A litter bowl turns slowly in a tub of water and is lifted out by hand for cleaning. This part is the pivot that it turns on. Heights are from the top of the tub's centre boss.

- Below: the plastic boss, 6.4 mm across and 5 mm tall, on a step 13 mm across. The boss may be drilled or cored.
- Above: a polypropylene wheel hub, 24 mm outside with a 10.5 mm bore, turns with the bowl. Its underside must run at +3 mm and carries the bowl.
- The bowl's own bore begins at +8 mm, narrows from 10.5 to 10.2 mm, and ends blind at +21 mm. The bowl mustn't rest on that end.
- Load: 127 N down, with a cat inside, and 20 N sideways from the drive.
- Water and cleaner, no grease.
- 30,000 a year.

The pin has to carry weight on a face and guide on a journal, wet and ungreased. Moulded acetal does both: it slides well on polypropylene and hardly swells in water.

A collar 20 mm across and 3 mm thick puts the wheel at its height. On the ring outside the 10.5 mm bore, 127 N gives 127/228 = 0.56 MPa. The journal is 10 mm at the collar and tapers to 9.7 mm, which serves as draft and follows the narrowing bore with about 0.3 mm of play a side. It ends at +20.5 mm, 0.5 mm short of the blind end, and its tip is chamfered so that the bowl finds it.

Below the collar a skirt caps the boss and stands on the step, so side load goes into the boss and not into the screw. The journal is hollow, which keeps its wall near 2 mm. One tapping screw goes down through it, and its head lies inside, clear of the bowl.

The part in build123d (millimetres):

```python
"""Centre pin. It caps the base's boss and stands on the step, and is screwed down through its hollow journal."""

import math
from build123d import *

PIN_SEAT_Z = 60
PIN_STEP_Z = 55
PIN_STEP_D = 13
JOURNAL_D = 10


def outline(points, plane=Plane.XY):
    """A face through corners (u, v) or (u, v, radius); a list [u, v] is the middle of an arc between its neighbours."""
    edges, count = [], len(points)
    for k, corner in enumerate(points):
        if isinstance(corner, tuple):
            after = points[(k + 1) % count]
            edges.append(Edge.make_line(corner[:2], after[:2]) if isinstance(after, tuple) else Edge.make_three_point_arc(corner[:2], tuple(after), points[(k + 2) % count][:2]))
    face = Face(Wire(edges))
    for corner in points:
        if len(corner) == 3 and corner[2] > 0:
            face = face.fillet_2d(corner[2], [min(face.vertices(), key=lambda v: math.dist((v.X, v.Y), corner[:2]))])
    return plane * (face if face.normal_at().Z > 0 else -face)


def turned(points, at=(0, 0, 0)):
    """A profile of (radius, height) corners, revolved."""
    plane = Plane(at, x_dir=(0, -1, 0), z_dir=(0, 0, 1))
    return plane * Solid.revolve(outline(points, Plane.XZ), 360, Axis.Z)


CLEAR_D = 3.3
BOSS_D = 6.4

seat, journal, foot, skirt = BOSS_D / 2 + 0.05, JOURNAL_D / 2, PIN_STEP_Z - PIN_SEAT_Z, PIN_STEP_D / 2
with BuildPart() as pin:
    add(turned([(seat + 0.4, foot), (skirt - 0.1, foot), (skirt, 0), (10, 0), (10, 3), (journal, 3), (journal - 0.17, 19.5), (journal - 1, 20.5), (3.1, 20.5), (2.92, 3), (CLEAR_D / 2, 3), (CLEAR_D / 2, 0), (seat, 0), (seat + 0.05, foot + 0.4)]))

result = pin.part
```
